Where a robot's rubber track slopes up from the ground to its front idler, a pair of rollers backs the belt so that stones can't push it in; this is one of them. It turns on two 12 x 32 x 10 bearings, set 5 mm apart by a loose spacer 16 mm across, on a fixed axle. Its centre is 117 mm from the idler's, whose radius is 66 mm and which can come 7 mm nearer, and 109 mm from that of a road wheel of 55 mm radius. The belt offers a smooth lane 29 mm wide beside its lugs. At worst the laden robot's 1.1 kN rests on this roller. It turns at about 230 rpm in mud and water, from -20 to 40 °C; 400 a year.

The load is small for the size: on two bearing seats it is 1,100 / (32 x 20) = 1.7 MPa. Acetal carries that, doesn't rust and is light. For 400 a year it is turned from bar, with no mould.

At 75 mm across it leaves 6.5 mm to the idler at its nearest and 17 to the road wheel. The tread is 22 mm wide, inside the belt's lane, with bevelled edges.

The seats are 0.2 mm under the bearings' size. Acetal grows faster than steel, by about 0.003 mm a degree here, so the grip lasts to some 80 °C. A ridge between the seats stops both bearings, and its 18 mm bore keeps the loose spacer near the axis while the axle is pushed through.

Both faces are sunk between hub and rim, 4 mm on one and 12 on the other, which leaves a 6 mm web and a 5 mm rim.

The part in build123d (millimetres):

```python
"""Approach roller."""

from functools import cache
from math import atan2, cos, degrees, radians, sin
from build123d import *

def polar(start, length, angle):
    return (start[0] + length * cos(radians(angle)), start[1] + length * sin(radians(angle)))


def heading(a, b):
    return degrees(atan2(b[1] - a[1], b[0] - a[0]))


LEAD = 0.5  # lead-in chamfer
IDLER_D = 132
ROAD_D = 110
UPPER_D = 84
APPROACH_D = 75
RIM_W, RIM_T, RECESS, HUB_WALL, SPACER = 22, 5, 4, 6, 5
BACK_RECESS = {ROAD_D: 10, IDLER_D: 12, APPROACH_D: 12, UPPER_D: 13}  # deeper where the wheel carries less
WHEEL_BEARING = (12, 32, 10)
IDLER_BEARING = (17, 40, 12)
WHEEL_HOLES = 6
WHEEL_PRESS = 0.2  # the acetal grips the outer rings up to 70 C in the idlers, and 80 C in the other wheels
SPACER_PLAY = 1  # a web in the hub keeps the loose spacer between the bearings this near the axis
AXLE_D = 16
IDLER_SPACER_D = 22


def turned(*points):
    """Half section of a round piece about z, through (r, z) or (r, z, chamfer)."""
    corners = []
    for before, p, after in zip([points[-1], *points], points, [*points[1:], points[0]]):
        corners += [polar(p, p[2], heading(p, q)) for q in (before, after)] if len(p) == 3 else [p]
    with BuildSketch(Plane.XZ) as section:
        with BuildLine():
            Polyline(*corners, close=True)
        make_face()
    return section.sketch


def both_ends(*points):
    """The points of a half section, and their mirror image about z = 0."""
    return [*points, *[(p[0], -p[1], *p[2:]) for p in reversed(points)]]


def outline(plane, *points):
    """A closed outline through (u, v) or (u, v, radius)."""
    with BuildSketch(plane) as shape:
        with BuildLine():
            Polyline(*[p[:2] for p in points], close=True)
        make_face()
        for u, v, radius in (p for p in points if len(p) == 3):
            fillet(shape.vertices().sort_by_distance((u, v, 0))[0], radius)
    return shape.sketch


def wheel_width(bearing):
    return 2 * bearing[2] + SPACER


def web_bore(bearing):
    return (IDLER_SPACER_D if bearing == IDLER_BEARING else AXLE_D) + 2 * SPACER_PLAY


def wheel_blank(d, bearing):
    """As turned: tread, hub, and a bearing seat on each side of a shoulder."""
    seat, hub, half = (bearing[1] - WHEEL_PRESS) / 2, bearing[1] / 2 + HUB_WALL, wheel_width(bearing) / 2
    shoulder, web = bearing[1] / 2 - 2, SPACER / 2 - 1
    with BuildPart() as blank:
        revolve(turned(*both_ends((d / 2, RIM_W / 2, 1.5), (hub, RIM_W / 2), (hub, half, LEAD), (seat, half, LEAD), (seat, SPACER / 2),
                                  (shoulder, SPACER / 2), (shoulder, web), (web_bore(bearing) / 2, web))))
    return blank.part


def wheel(d, bearing, holes=None):
    blank, hub, rim = wheel_blank(d, bearing), bearing[1] / 2 + HUB_WALL, d / 2 - RIM_T
    with BuildPart() as piece:
        add(blank)
        for s, floor in ((1, RIM_W / 2 - RECESS), (-1, RIM_W / 2 - BACK_RECESS[d])):
            revolve(outline(Plane.XZ, (hub, s * floor, 1), (rim, s * floor, 1), (rim, s * RIM_W), (hub, s * RIM_W)), mode=Mode.SUBTRACT)
        if holes:
            with PolarLocations(holes[0], WHEEL_HOLES):
                Hole(holes[1] / 2)
    return piece.part


@cache
def make_approach_roller():
    return wheel(APPROACH_D, WHEEL_BEARING)


result = make_approach_roller()
```
